Staff work a delivery robot from a small panel in its back, which carries three controls: a 22 mm emergency stop button with a locating key, and a 19 mm push button 48 mm to each side of it. The panel fills an opening of 150.8 × 64.8 mm with 16.4 mm corners in a gently curved shell 3 mm thick. The stop button stands 24 mm above its seat and must be easy to hit; its head is 38 mm across. The side buttons stand 2 mm high and must not be pressed when the robot backs against a wall. The panel takes blows of the hand on the stop button, indoors. 200 are needed a year.

The two kinds of button want opposite things, so I seat all three at the bottom of a shallow dish. Its floor lies about 7.5 mm below the shell's surface. The stop button then stands 16 mm proud, while the side buttons end more than 5 mm below the surface.

At 200 a year a printed nylon part needs no tool, and printing gives the curved outer edge and the flange in one piece. The outline is 150 × 64 mm, 0.4 mm clear of the opening all round. A flange about 1.9 mm thick reaches 10 mm past it behind the shell and is bonded there, so a blow on the button is shared round the opening's whole edge.

The floor is 3 mm thick, for the panel nuts to clamp. The centre hole is 22.4 mm with a 3.2 mm key notch at the top, so the stop button cannot turn when it is twisted to release. The outer holes are 19.4 mm.

CAD program (FreeCAD, mm):

```python
"""Service panel."""

import math
import FreeCAD as App
import Part
from FreeCAD import Vector

ROWS = [(26, 168, 156, 158, 0, 3.7, 3.6), (35, 217, 204, 207, 0, 3.7, 4.0), (62, 243, 226, 230, 0, 3.7, 4.2),
        (107, 259, 239, 243, 0, 3.6, 4.3), (171, 267, 246, 248, 0, 3.6, 4.3), (260, 270, 248, 250, 0, 3.6, 4.3),
        (380, 270, 249, 251, 0, 3.6, 4.3), (499, 270, 249, 251, 0, 3.6, 4.3), (593, 265, 244, 249, 0, 3.6, 4.4),
        (650, 259, 239, 245, 0, 3.6, 4.4), (683, 249, 226, 240, 3, 3.5, 4.5), (704, 229, 196, 223, 15, 3.3, 4.5),
        (718, 201, 143, 201, 28, 3.0, 4.4), (726, 153, 74, 172, 40, 2.8, 4.0), (728, 75, -5, 120, 52, 2.5, 3.1)]
WALL = 3
THIN = 2
BOND = 0.1
SERVICE, SERVICE_Z, SERVICE_Y = (150, 64, 16), 560, 242  # a shallow dish: the stop button stands 16 proud of the skin
BUTTON_X = 48
Y = Vector(0, 1, 0)


def slab(x, y, z):
    """A box between two values on each axis."""
    return Part.makeBox(*(abs(b - a) for a, b in (x, y, z)), Vector(min(x), min(y), min(z)))


def grown(size, by):
    return (size[0] + 2 * by, size[1] + 2 * by, *(r + by for r in size[2:]))


def row(u):
    """The body's section at u, on a cubic B-spline over the control rows."""
    net = [[2 * a - b for a, b in zip(*ROWS[:2])], *ROWS, [2 * b - a for a, b in zip(*ROWS[-2:])]]
    k = min(max(int(u), 0), len(ROWS) - 2)
    t = u - k
    weights = ((1 - t) ** 3, 3 * t ** 3 - 6 * t * t + 4, -3 * t ** 3 + 3 * t * t + 3 * t + 1, t ** 3)
    return [sum(w * v for w, v in zip(weights, column)) / 6 for column in zip(*net[k:k + 4])]


def squircle(across, along, n):
    """1 on the section's outline; front and back are more bowed than the sides."""
    return abs(across) ** (1.1 + 0.45 * n) + abs(along) ** n


def root(rising, low, high):
    for _ in range(36):
        middle = (low + high) / 2
        low, high = (low, middle) if rising(middle) > 0 else (middle, high)
    return low


def spot(u, turn):
    z, half, front, rear, widest, n_front, n_rear = row(u)
    c, s = math.cos(turn), math.sin(turn)
    reach, n = (rear - widest, n_rear) if s > 0 else (front + widest, n_front)
    q = root(lambda q: squircle(q * c, q * s, n) - 1, 0.9, 1.5)
    return Vector(half * q * c, widest + reach * q * s, z)


TURNS = [math.pi * k / 16 for k in range(32)]


def hoop(points):
    """A smooth closed section through evenly spread points."""
    heading = ((points[1] - points[-1]) * 8 - points[2] + points[-2]) * (1 / 12)
    curve = Part.BSplineCurve()
    curve.interpolate(Points=[*points, points[0]], InitialTangent=heading, FinalTangent=heading,
                      Parameters=[float(k) for k in range(len(points) + 1)])
    return Part.Wire([curve.toShape()])


def skin(inset=0):
    """The whole body as one solid, or the room that lies inset inside it."""
    last, sections = 2 * (len(ROWS) - 1), []
    for k in range(last + 1):
        u, points = k / 2, []
        for t in TURNS:
            normal = (spot(u, t + 0.01) - spot(u, t - 0.01)).cross(spot(u + 0.01, t) - spot(u - 0.01, t))
            normal.normalize()
            p = spot(u, t) - normal * inset
            points.append(Vector(p.x, p.y, {0: ROWS[0][0] + inset, last: ROWS[-1][0] - inset}.get(k, p.z)))
        sections.append(hoop(points))
    return Part.makeLoft(sections, True, False, False, 8)


def rounded(size, centre, y, depth, gap=0):
    """A block with rounded corners that runs from y towards the back."""
    width, height, radius = grown(size, gap)
    block = Part.makeBox(width, depth, height, Vector(centre[0] - width / 2, y, centre[1] - height / 2))
    return block.makeFillet(radius, [e for e in block.Edges if e.BoundBox.YLength > depth / 2])


centre = (0, SERVICE_Z)

# A solid out to the skin, with a thin flange that is bonded behind the shell
body = rounded(SERVICE, centre, SERVICE_Y - WALL, 100).common(skin())
flange = rounded(SERVICE, centre, SERVICE_Y - WALL, 100, 10).common(skin(WALL + BOND)).cut(skin(WALL + THIN))
part = body.fuse(flange).removeSplitter()

part = part.cut(rounded(SERVICE, centre, SERVICE_Y, 50, -2))
# IEC 60947-5-1 22 mm panel hole, with its key notch
part = part.cut(Part.makeCylinder(22.4 / 2, WALL, Vector(0, SERVICE_Y, SERVICE_Z), -Y))
part = part.cut(slab((-1.6, 1.6), (SERVICE_Y - WALL, SERVICE_Y), (SERVICE_Z, SERVICE_Z + 13)))
for x in (-BUTTON_X, BUTTON_X):
    part = part.cut(Part.makeCylinder(19.4 / 2, WALL, Vector(x, SERVICE_Y, SERVICE_Z), -Y))

result = part.removeSplitter()
Part.show(result)
```
